The winding of a holding magnet fed by a thermocouple (20 mV, 20 milliohms). Heights are from the end face of the metal body.

- Core: two mirrored legs from -1 to 8.5. Each is 6.6 mm wide and 3.0 mm thick, with 1.2 mm corners and a back of 5.4 mm radius; their flat sides are 2.2 mm apart.
- The legs must become opposite poles.
- An armature lands on them at 8.5.
- Live end: on the axis, through a 1.5 mm hole in the core (-1 to -4) and a 0.9 mm bore in the contact, to -11.
- Earth end: on the body's end face at 0, a ring from 9.5 to 12.4 mm across.
- A cover of 12.6 mm bore goes over it.
- At least 3 ampere-turns at 200 mA; 25 milliohms at most at 20 °C.
- Up to 150 °C.
- 100,000 a year.

Resistance and turns pull against each other. Wire of 0.6 mm gives nine turns on each leg, about 17.5 through the slot, so 3.5 ampere-turns at 200 mA. Its 335 mm have 0.0172 x 0.335 / 0.283 = 0.020 ohm, the same as the thermocouple, which draws the most power from it.

The wire is copper with class 200 varnish, coiled as one rising helix and folded at the link between the legs. It runs up one leg, across the slot and down the other in the opposite sense, which makes one pole north and one south. It sits directly on the legs, since varnish is ample for 20 mV.

The pitch is 0.7 mm and the top turn ends 1.5 mm below the armature's landing. The tightest bend, where the live end leaves the axis, has a radius of 1.2 mm, two wire diameters. The earth end lies on the body's face and runs 1 mm past the back of its leg, to give the weld some length.

The model, in FreeCAD:

```python
"""Coil. Varnished wire, bare at both ends: 20 milliohms, 2.6 ampere-turns at 150 mA, one pole north and one south. Its origin is on the axis, 22 mm below the body's end face, which is at Z = 22 here."""

import FreeCAD as App
import Part
from FreeCAD import Vector
from math import asin, atan2, cos, hypot, radians, sin, tan

SEAT_Z = 13
SHOULDER_Z = 22
INSULATOR_FLANGE = 1
CONTACT_HEAD = 3.5
HOLLOW_DEPTH = 1.5
WELL_DEPTH = 1
SLOT_W, LEG_R, LEG_BACK_R, LEG_ARC = 2.2, 1.2, 5.4, 60
COIL_Z = 22.4  # of the first turn
WIRE_D, COIL_PITCH, COIL_TURNS = 0.6, 0.7, 9  # close wound; turns on each leg
COIL_PLAY = 0.05  # from the copper; half of it is varnish, so the winding sits on the legs
LEAD_R, EARTH_L = 1.2, 1  # the earth end runs on past the back of its leg
INSULATOR_Z = SEAT_Z - INSULATOR_FLANGE
CONTACT_Z = INSULATOR_Z - CONTACT_HEAD
WELL_Z = CONTACT_Z + HOLLOW_DEPTH + WELL_DEPTH
LEG_X, LEG_Y = SLOT_W / 2 + LEG_R, (LEG_BACK_R - LEG_R) * sin(radians(LEG_ARC / 2))
LEG_BACK_X = LEG_X - (LEG_BACK_R - LEG_R) * cos(radians(LEG_ARC / 2))


def coil_path():
    """Corners of the wire and the bend radius at each: out of the contact, up one leg, across the slot, down the other and onto the body's end face."""
    off, half = WIRE_D / 2 + COIL_PLAY, radians(LEG_ARC / 2)
    tight, wide = LEG_R + off, LEG_BACK_R + off
    flat, apex = LEG_X - tight, LEG_BACK_X + wide / cos(half)
    end = (apex - flat) / tan(half)
    slant = atan2(LEG_X, LEG_Y) - asin(tight / hypot(LEG_X, LEG_Y))  # of the wire that runs through the middle of the slot
    cross = apex / (tan(slant) + tan(half))
    up = []
    for k in range(COIL_TURNS):
        z = COIL_Z + k * COIL_PITCH
        first = (flat, -end) if k else (cross * tan(slant), -cross)
        last = (flat, end) if k < COIL_TURNS - 1 else (cross * tan(slant), cross)
        up += [((*first, z), tight), ((apex, 0, z + COIL_PITCH / 2), wide), ((*last, z + COIL_PITCH), tight)]
    down = [((-x, -y, z), r) for (x, y, z), r in up[:3:-1]]
    live = [((0, 0, WELL_Z), 0), ((0, 0, COIL_Z), LEAD_R)]
    earth_z = SHOULDER_Z + WIRE_D / 2
    earth = [((-flat, end, earth_z), tight), ((-flat, -end, earth_z), tight), ((-apex - EARTH_L * sin(half), EARTH_L * cos(half), earth_z), 0)]
    return zip(*live, *up, *down, *earth)


def bent_wire(corners, radii):
    """Straight runs between the corners, joined by a tangent arc at each bend."""
    points = [Vector(*corner) for corner in corners]
    edges, start = [], points[0]
    for before, corner, after, radius in zip(points, points[1:], points[2:], radii[1:-1]):
        back, ahead = (before - corner).normalize(), (after - corner).normalize()
        half = back.getAngle(ahead) / 2
        bend_start = corner + back * (radius / tan(half))
        bend_middle = corner + (back + ahead).normalize() * (radius / sin(half) - radius)
        bend_end = corner + ahead * (radius / tan(half))
        edges.append(Part.LineSegment(start, bend_start).toShape())
        edges.append(Part.Arc(bend_start, bend_middle, bend_end).toShape())
        start = bend_end
    edges.append(Part.LineSegment(start, points[-1]).toShape())
    return Part.Wire(edges)


corners, radii = coil_path()
profile = Part.Wire([Part.makeCircle(WIRE_D / 2, Vector(*corners[0]))])
result = bent_wire(corners, radii).makePipeShell([profile], True, False)
Part.show(result)
```
